Two small wheels keep a squeegee from crushing its blades. Each needs a bracket on the squeegee's rear wall.

Measure y rearward from that wall, where the bracket meets it, and z up from the blades' unbent edge. The wall is steel and spans z = 20 to 60. It is curved, and at this place runs 17.5 degrees off square to the bracket. A plate overhangs it from z = 60 up.

The wheel is 36 mm in diameter and runs beside the bracket on a sleeve clamped by an M6 bolt. Its axis lies at y = 26, z = 22, so it touches down once the blades have folded by 4 mm. The fitter must be able to set it 3 mm higher or lower. The bracket must never reach the floor before the wheel.

Load: 100 N upward at the wheel. Wet, gritty floor. Two per machine, 600 a year.

A flat lug is enough here: 4 mm stainless 304, laser-cut, tumbled, welded to the wall and coated with it. A bent bracket with screws would add holes to a wall that has to hold suction.

The load gives 100 × 26 = 2,600 N mm at the weld. The lug is 38 mm high there, with a section modulus of 963 mm³, so the bending stress is under 3 MPa. The height mainly gives weld length. Because the wall curves away, one side of the 4 mm edge stands 1.3 mm off, and the weld fills that.

An upright slot, 6.4 mm wide with 6 mm between its end centres, lets the M6 bolt move 3 mm each way from z = 22.

The lower edge at the wheel lies at z = 10. With the wheel set fully up, its tread is at z = 7 and still leads by 3 mm. The corners round the wheel have radii of 6 and 9 mm.

The part in CadQuery (millimetres):

```python
"""Support lug. Here y counts from the machine's origin: the wall, from which the brief measures, lies at y = 346.3. z is as in the brief."""

import math
import cadquery as cq

REAR_ARC = (-160, 524)
BLADE_H = 60
BLADE_T = 3
CARRIER_LOW = 20
CHEEK_T = 4
SUPPORT_X, SUPPORT_Y, SUPPORT_D, BLADE_FOLD, SUPPORT_SET = 160, 372, 36, 4, 3  # the wheels carry once the blades have folded so far, and can be set up or down
SUPPORT_Z = SUPPORT_D / 2 + BLADE_FOLD

wall = REAR_ARC[0] + math.sqrt((REAR_ARC[1] + BLADE_T + CHEEK_T) ** 2 - SUPPORT_X ** 2)

points = [
    (wall, BLADE_H - 2),
    (wall, CARRIER_LOW),
    (SUPPORT_Y - 8, SUPPORT_Z - 12),
    (SUPPORT_Y + 11, SUPPORT_Z - 12),
    (SUPPORT_Y + 11, SUPPORT_Z + 13),
]

slot = (
    cq.Workplane("YZ")
    .center(SUPPORT_Y, SUPPORT_Z)
    .slot2D(2 * SUPPORT_SET + 6.4, 6.4, 90)
    .extrude(4)
)

result = (
    cq.Workplane("YZ")
    .polyline(points)
    .close()
    .extrude(4)
    .edges("|X and <Z and (not >Y)")
    .fillet(6)
    .edges("|X and >Y")
    .fillet(9)
    .cut(slot)
)
```
